The right side member of a garden chair's seat also forms its rear foot, standing outdoors under 800 N, 400 a year. With x forward and z up from the heel's rear corner on the floor, 18 mm boards meet its inner face, their tops centred at (481.5, 279) sloping 12°; at (541, 290.5) sloping 11°, then six more at 53 mm pitch, each 1° steeper; and at (900.5, 372.5), −1°, and (944.5, 352), −45°. Their tenons, level with the undersides, are 10 thick, 18 long and 30 wide (the first 40), and an upright one of 44 is centred 53 below and 4 behind the −1° board's top; the back arrives with an M6 bolt at (460, 223) and 10 mm pegs, sunk 19, at (450.6, 203.1) and (478.6, 216.3), and the front leg with an 8 mm sleeve nut at (822.8, 314).

One arched plank does both jobs, with no joint near the wet floor. It is bare teak, 25 thick, routed on both faces. The grain runs from heel to nose, 19° to the floor, so that it follows the arch.

The slimmest part of the arch is about 88 deep. Heel and leg are about 0.8 m apart, so 800 N at mid-span gives 160 N m. With a mortise taken out, the section modulus is about 27,000 mm³, and the stress 6 MPa.

Mortises are 19 deep, which leaves 6 mm of wood outside and 1 mm of room past each tenon. Their round ends suit the cutter, and they are 0.2 larger than the tenons. The upper edge stands a little above the boards, so at least 10 mm of wood remains over the mortises. The least web between two of them is 10 mm, at the nose.

The back's bolt gets a 6.5 hole and a 15 recess, 2 deep, for its head.

The model, in CadQuery:

```python
"""Right stringer."""

from math import radians, tan
import cadquery as cq

ROUND = 3
BLEND_R = 8
FIT = 0.2  # play of a joint; the glued ones are degreased and take epoxy
STRINGER_CORNERS = [(0, 0, 0), (0, 94, 130), (172, 181, 1500), (412, 267, 900), (652, 317, 2600), (865, 388, 30),
                    (922, 386, BLEND_R), (965, 353, BLEND_R), (960, 287, BLEND_R),
                    (918, 273, 220), (762, 253, 1300), (555, 208, 2500), (325, 136, 3000), (104, 48, 200), (50, 0, 0)]
STRINGER_GRAIN = 19  # the grain runs from heel to nose
STRINGER_T = 25
SLAT_PITCH = 53
SLAT_TURN = 1
DISHED_SLATS = 7
FIRST_SLAT, TOP_SLAT, NOSE_SLAT = (541, 290.5, 11), (900.5, 372.5, -1), (944.5, 352, -45)
BOARD_AT = (481.5, 279, 12)
SEAT_T = 18
FRONT_RAIL_W = 70  # stands on edge under the top slat and carries it
TENON_L = 18
TENON_T = 10
SLAT_TENON_W, BOARD_TENON_W, FRONT_RAIL_TENON_W = 30, 40, 44
MORTISE_DEPTH = TENON_L + 1
LEG_X = 853
LEG_LEAN = 5.5
BACK_AT = (460, 223)
BACK_LEAN = 25.3
LOWER_RAIL_H = 46
LOWER_RAIL_TOP = 27
LOWER_PEG_DEPTHS = (-17, 14)
BOLT_HOLE, BOLT_RECESS_D, BOLT_RECESS = 6.5, 15, 2
LEG_BOLT_Z = 314
SLEEVE_HOLE = 8.2
DOWEL_L = 30
DOWEL_OUT = 11
DOWEL_ROOM = 1
PEG_D = 10  # a stouter dowel, glued at one end only


def side(x=0, z=0, angle=0):
    """A place on the stringer's inner face, seen from the sitter's right: its z points outward."""
    return cq.Location((x, z, 0), (0, 0, 1), angle)


def seat_place(x, z, slope):
    """The underside of a seat board, seen from the side."""
    return side(x, z, slope) * side(0, -SEAT_T)


def leg_middle(z):
    return LEG_X - z * tan(radians(LEG_LEAN))


BOARD = seat_place(*BOARD_AT)
FRONT_RAIL = seat_place(*TOP_SLAT) * side(-SEAT_T / 2, -FRONT_RAIL_W / 2, -90)
DISH_R = SLAT_PITCH / radians(SLAT_TURN)
SEAT_SLATS = [seat_place(*FIRST_SLAT) * side(0, SEAT_T + DISH_R, k * SLAT_TURN) * side(0, -SEAT_T - DISH_R) for k in range(DISHED_SLATS)]
FRONT_SLATS = [seat_place(*TOP_SLAT), seat_place(*NOSE_SLAT)]
SHOULDER = side(0, TENON_T / 2)  # of a seat board's right tenon, in the board
LOWER = side(*BACK_AT, BACK_LEAN)  # x forward, y up the back
SLEEVE = (leg_middle(LEG_BOLT_Z), LEG_BOLT_Z)
LOWER_PEGS = [(LOWER * side(depth, LOWER_RAIL_TOP - LOWER_RAIL_H + PEG_D / 2)).toTuple()[0] for depth in LOWER_PEG_DEPTHS]
DOWEL_BORE = DOWEL_L - DOWEL_OUT + DOWEL_ROOM


def rounded_outline(corners):
    """A sketch from corners (x, y, radius)."""
    points = [corner[:2] for corner in corners]
    outline = cq.Sketch().polygon(points + points[:1])
    for x, y, radius in corners:
        if radius:
            outline = outline.reset().vertices(cq.selectors.NearestToPointSelector((x, y, 0))).fillet(radius)
    return outline.reset()


def mortises():
    """Place and length of each mortise in the right stringer."""
    boards = [(BOARD, BOARD_TENON_W), *[(place, SLAT_TENON_W) for place in SEAT_SLATS + FRONT_SLATS], (FRONT_RAIL, FRONT_RAIL_TENON_W)]
    return [(place * SHOULDER, width + FIT) for place, width in boards]


stringer = (
    cq.Workplane("XY")
    .placeSketch(rounded_outline(STRINGER_CORNERS))
    .extrude(STRINGER_T)
    .faces("|Z")
    .edges()
    .fillet(ROUND)
)

for place, length in mortises():
    stringer = stringer.cut(cq.Workplane(cq.Plane(place)).slot2D(length, TENON_T + FIT).extrude(MORTISE_DEPTH))

stringer = (
    stringer
    .copyWorkplane(cq.Workplane("XY", origin=(0, 0, STRINGER_T)))
    .pushPoints([BACK_AT])
    .cboreHole(BOLT_HOLE, BOLT_RECESS_D, BOLT_RECESS)
    .pushPoints([SLEEVE])
    .hole(SLEEVE_HOLE)
    .copyWorkplane(cq.Workplane("XY"))
    .pushPoints(LOWER_PEGS)
    .circle(PEG_D / 2)
    .cutBlind(DOWEL_BORE)
)

# the finished piece lies with its grain along x
result = stringer.rotate((0, 0, 0), (0, 0, 1), -STRINGER_GRAIN)
```
